Two of these stand at the sides of a tilting drone camera and hang it from the tilt axis; 200 a year.

- Datum: the tilt axis, x up, y fore and aft.
- Hub on each side: an M4 thumb screw and a 4 mm dowel, 22 mm above and below the axis. A camera cable, 2.6 mm thick, leaves one hub on the axis.
- Tray foot below: 50 mm wide and 6 mm thick, its middle at x -38, with M3 threads in its edge at y ±20.
- The camera's height must be adjustable by at least 5 mm each way, without tools, and the plate must not swing on the hub while that is done.
- Load: half of a 1 kg camera at 6 g, 30 N; motor torque 0.6 N m.
- The same piece should fit both sides. Outdoors.

Everything this plate does lies in one plane, so it is laser-cut from 4 mm 6061-T6, and only the two foot holes are drilled afterwards. It is symmetrical about its upright centre line, so one piece serves both sides.

One upright slot, 4.4 mm wide, takes both the thumb screw and the dowel. They stand 44 mm apart in a slot 60 mm between end centres, which gives 8 mm of travel each way. With the knob loose, the dowel still keeps the plate upright. The motor's 0.6 N m is only 27 N at the dowel's radius.

Round the middle the slot opens to 8 mm over a length of 28 mm, so the cable passes at every setting with 2.7 mm free at each side; at 4.4 mm it would have only 0.9 mm, and could chafe on the edges. The plate is a 26 mm bar that widens to 50 mm at the foot, where the two screws stand 40 mm apart and keep the tray from rocking. There is also an 18 x 10 mm window near the top.

The part in CadQuery (millimetres):

```python
"""Cradle plate. x points up from the tilt axis."""

import cadquery as cq

DRUM_CIRCLE = 44
BAR_W = 26
SLOT_W = 4.4
WIDE_SLOT = 8
CRADLE_T = 4
CRADLE_TOP = 65
CRADLE_FOOT = -42.5
FOOT = (40, 50, 6)
FOOT_SCREW_Y = 20
TRAY = (189, 30, 5)
CAMERA_FRONT = [(-66, -30), (66, -30), (66, 20), (52, 34), (19, 34), (14, 28), (-34, 28), (-39, 34), (-66, 34)]  # the camera's outline: across, and up from the tilt axis
FOOT_Z = CAMERA_FRONT[0][1] - TRAY[2] - FOOT[2]


def balance_slot():
    """For the thumb screw and the dowel, with room for the cable between them."""
    slot = cq.Workplane("XY").slot2D(DRUM_CIRCLE + 16 + SLOT_W, SLOT_W).extrude(CRADLE_T)
    return slot.union(cq.Workplane("XY").slot2D(28, WIDE_SLOT).extrude(CRADLE_T))


side = [(CRADLE_TOP, BAR_W / 2), (-18, BAR_W / 2), (-30, FOOT[1] / 2), (CRADLE_FOOT, FOOT[1] / 2)]
plate = (
    cq.Workplane("XY")
    .polyline([*side, *((x, -y) for x, y in side[::-1])])
    .close()
    .extrude(CRADLE_T)
    .edges("|Z")
    .fillet(3)
)
window = (
    cq.Workplane("XY")
    .center(CRADLE_TOP - 16, 0)
    .rect(18, 10)
    .extrude(CRADLE_T)
    .edges("|Z")
    .fillet(3)
)
foot_holes = (
    cq.Workplane("XY")
    .pushPoints([(FOOT_Z + FOOT[2] / 2, s * FOOT_SCREW_Y) for s in (-1, 1)])
    .circle(1.7)
    .extrude(CRADLE_T)
)

result = plate.cut(balance_slot()).cut(window).cut(foot_holes)
```
